- Carries a cooling fan's motor inside a welder's rear panel.
- Datum: the panel's inside face, on the fan's axis.
- Panel: painted, with 4.5 mm holes at x ±56; screws go in from outside, over toothed washers that cut through the paint. Louvres in the panel feed the fan, so air must pass behind and round the motor.
- Motor: 61 mm wide, reaching 41 mm back from its mounting face. Two M4 studs at x ±24 and a 16 mm bearing boss point forward.
- Impeller: 146 mm across, starting 27 mm ahead of the mounting face.
- Load: 0.7 kg with impeller, plus knocks in transport.
- The motor's frame must be earthed through this part.
- Air up to 40 °C, dusty. 3,000 a year.

The motor hangs inside a hat-shaped strip, between its top and the panel. The top's near face is 52 mm from the panel. That leaves 11 mm behind the motor for air from the louvres, and there is about the same at each side, since the legs are 82.5 mm apart inside. The strip is only 36 mm wide, so it covers little of the fan.

It is 1.5 mm galvanised steel, laser cut and bent four times. Bare zinc conducts, so the motor is earthed through the feet, their screws and the toothed washers, and no painting or masking is needed.

The top has an 18 mm hole for the bearing boss and two 4.5 mm holes for the studs. The feet have 3.2 mm pilot holes. Tapping screws from outside cut their own thread there, and nobody has to hold a nut behind the motor.

The part in CadQuery (millimetres):

```python
"""Fan bracket."""

import cadquery as cq

WALL_T = 1.5
PILOT, CLEAR = 3.2, 4.5  # for 4.2 sheet metal screws in the feet, and for the motor's M4 studs
FAN_OFF = 52
FAN_FEET = (-56, 56)

t = WALL_T
half = [
    (42 - t / 2, FAN_OFF),
    (42 - t / 2, 0),
    (68, 0),
    (68, t),
    (42 + t / 2, t),
    (42 + t / 2, FAN_OFF + t),
]

# Sheet t thick, bent with an inside radius of t
bracket = (
    cq.Workplane("XZ")
    .polyline(half + [(-x, z) for x, z in half[::-1]])
    .close()
    .extrude(18, both=True)
)
bracket = (
    bracket.edges("|Y")
    .filter(lambda e: abs(e.Center().x) < 50 and t / 2 < e.Center().z < FAN_OFF + t / 2)
    .fillet(t)
)
bracket = (
    bracket.edges("|Y")
    .filter(lambda e: abs(e.Center().x) < 50 and not t / 2 < e.Center().z < FAN_OFF + t / 2)
    .fillet(2 * t)
)

# Holes for the motor's bearing boss and studs, then the pilot holes in the feet
bracket = (
    bracket.copyWorkplane(cq.Workplane("XY", origin=(0, 0, FAN_OFF + t)))
    .pushPoints([(0, 0)])
    .hole(18, t)
    .pushPoints([(-24, 0), (24, 0)])
    .hole(CLEAR, t)
    .copyWorkplane(cq.Workplane("XY", origin=(0, 0, t)))
    .pushPoints([(x, 0) for x in FAN_FEET])
    .hole(PILOT, t)
)

result = bracket
```
